A robot's camera and line laser look forward through one pane, which should hide them and keep dust out. The pane sits in the bumper, in a recess 78 × 30.5 mm with 5 mm corners. A ledge 2 mm wide runs round the recess floor, and inside it the recess is open. With that ledge as zero depth and the recess's centre as origin, the camera's axis is 25 mm to one side and the laser's 26 to the other, both 3.25 mm above centre. Their noses, 14 and 8 mm across, end 6 mm behind the ledge. In a knock the bumper moves 4 mm back toward them and they stay put. Expect scuffs from furniture and wiping with household cleaners; 60,000 a year are needed.

Only 6 − 4 = 2 mm is left behind the ledge when the bumper is pushed in, so the pane must be thin at the back. It reaches 0.8 mm behind the ledge, and 1.2 mm stays free in front of both noses.

The front plate is 77.6 × 30.1 mm and 1.2 mm thick, and rests on the ledge, where it is bonded. The 0.8 mm step behind it is 73.6 × 26.1 mm. It drops into the opening with 0.2 mm all round and centres the pane while the adhesive sets.

Polycarbonate withstands knocks, and injection moulding forms step and plate at once. Bare, it scratches easily, and some household cleaners craze it, so its front gets a clear hard coat of some 5 µm. The back stays bare for the adhesive. A near-black grade hides the parts behind. It must still pass the laser's wavelength and enough light for the camera, which has to be measured. Front and back are flat and polished, with 1.2 + 0.8 = 2 mm of plastic before both noses. A shallow dish in the front, 8 mm across, would have its edge only some 30° off the axis, seen from the nose's end. A wider camera view or laser fan would cross that slope, which would blur the picture or break the line.

The model, in build123d:

```python
"""Camera window.

It is drawn in the robot's frame: the ledge is at y = -168, the front looks toward -y, and the recess's centre is at x = 0, z = 56.75.
The hard coat on its front isn't drawn.
"""

from build123d import *

DRAFT = 0.6
WINDOW_Y, WINDOW_W, WINDOW_Z = -168, 78, (41.5, 72)
ALONG_X = Plane.YZ  # sketch in (y, z), heights in x
ALONG_Y = Plane(origin=(0, 0, 0), x_dir=(1, 0, 0), z_dir=(0, -1, 0))  # sketch in (x, z)


def rect(x0, x1, y0, y1, r=0):
    with BuildSketch() as sketch:
        with Locations(((x0 + x1) / 2, (y0 + y1) / 2)):
            RectangleRounded(abs(x1 - x0), abs(y1 - y0), r) if r else Rectangle(abs(x1 - x0), abs(y1 - y0))
    return sketch.face()


def prism(face, start, end, draft=DRAFT, axis="z"):
    """The face drawn from start to end along the axis; it narrows on the way by the draft."""
    plane, way = {"z": (Plane.XY, 1), "x": (ALONG_X, 1), "y": (ALONG_Y, -1)}[axis]
    root = plane.offset(way * start)
    reach = root.z_dir * way * (end - start)
    body = Solid.extrude(root.location * face, reach)
    if draft:
        sides = [f for f in body.faces() if abs(f.normal_at().dot(root.z_dir)) < 0.01]
        body = body.draft(sides, Plane(root.origin, z_dir=reach), draft)
    return body


def solids(items):
    return [s for item in items for s in (solids(item) if isinstance(item, (list, tuple)) else item.solids())]


def pad(*bodies):
    add(solids(bodies))


def grown(box, by):
    return (box[0] - by, box[1] + by, box[2] - by, box[3] + by)


with BuildPart() as part:
    pad(prism(rect(*grown((-WINDOW_W / 2, WINDOW_W / 2, *WINDOW_Z), -0.2), 5), WINDOW_Y - 1.2, WINDOW_Y, 0, "y"),
        prism(rect(*grown((-WINDOW_W / 2, WINDOW_W / 2, *WINDOW_Z), -2.2), 3), WINDOW_Y, WINDOW_Y + 0.8, 0, "y"))

result = part.part
```
